We need the rail for a portable track that carries a 60 kg wall printer. Two rails run side by side, each made of three lengths of 1,000 mm butted end to end. Measure from one end and from the rail's axis.

- On top lies a running strip 30 wide, held by M4 screws every 120 from 20.
- Underneath, crossties are held by M6 screws 48 either side of the tie's middle. One tie sits at 175, the other anywhere from 760 to 810, so it must be able to shift.
- On the outer side, a 180 long bar with four M6 screws joins neighbouring lengths.
- On the inner side, two hooks on the printer, 5 high, reach 6 into the far rail and run along it, so that the printer can't tip off the track. Any length may lie there.
- At the track's ends a stop plate is held by one M8 screw on the axis. Any length may end up there, either way round.

Two wheels, 330 apart, put up to 200 N each on the rail between ties. Indoor use, much handling. 1,200 a year.

Ties that shift, screws on three faces and hooks that run along the fourth ask for continuous slots rather than drilled holes. A stock 30 × 30 extrusion in 6063-T6 has one in each face, with a mouth of 8.2 mm, and is as wide as the strip. So the part is a saw cut to 1,000 mm with no drilling along its length.

The section's core hole is 6.8 mm, the tapping size for M8. I tap it 20 mm deep at both ends, so any length can carry the stop.

Two 200 N wheels, 330 mm apart in a 635 mm span, give at most 200 × (635 − 165)² / (2 × 635) = 35 N m. With about 29,600 mm⁴ of section that is 18 MPa, which is slight. The sag is about 0.7 mm for a simple beam; the screwed-on strip and the neighbouring lengths reduce it. Anodising keeps hands and floors clean.

The model, in CadQuery:

```python
"""Track rail. It stands on end: z runs along its axis from one end, and any face can be the top."""

import cadquery as cq

CELL, SLOT_W, SLOT_LIP, SLOT_INSIDE, SLOT_SHOULDER, SLOT_FLOOR, SLOT_DEEP = 30, 8.2, 2, 17, 5.2, 9.6, 9
CORE_D, CORNER_HOLE, CORNER_AT, CORNER_R = 6.8, 3.5, 11.7, 2
END_THREAD = 20  # depth of the M8 in a core hole
SECTION = 1000

length = SECTION

# a T-slot in each outer face, and a core hole for M8
face, core = CELL / 2, CELL / 2 - SLOT_DEEP
half = [
    (face + 1, SLOT_W / 2),
    (face - SLOT_LIP, SLOT_W / 2),
    (face - SLOT_LIP, SLOT_INSIDE / 2),
    (face - SLOT_SHOULDER, SLOT_INSIDE / 2),
    (core, SLOT_FLOOR / 2),
]
slot = cq.Workplane("XY").polyline(half + [(u, -v) for u, v in half[::-1]]).close().extrude(length)

rail = cq.Workplane("XY").box(CELL, CELL, length, centered=(True, True, False)).edges("|Z").fillet(CORNER_R)
for angle in (0, 90, 180, 270):
    rail = rail.cut(slot.rotate((0, 0, 0), (0, 0, 1), angle))

rail = rail.cut(cq.Workplane("XY").circle(CORE_D / 2).extrude(length))
rail = rail.cut(
    cq.Workplane("XY").rarray(2 * CORNER_AT, 2 * CORNER_AT, 2, 2).circle(CORNER_HOLE / 2).extrude(length)
)

for z in (0, length - END_THREAD):
    rail = rail.cut(cq.Workplane("XY").workplane(offset=z).circle(8 / 2).extrude(END_THREAD))

result = rail
```
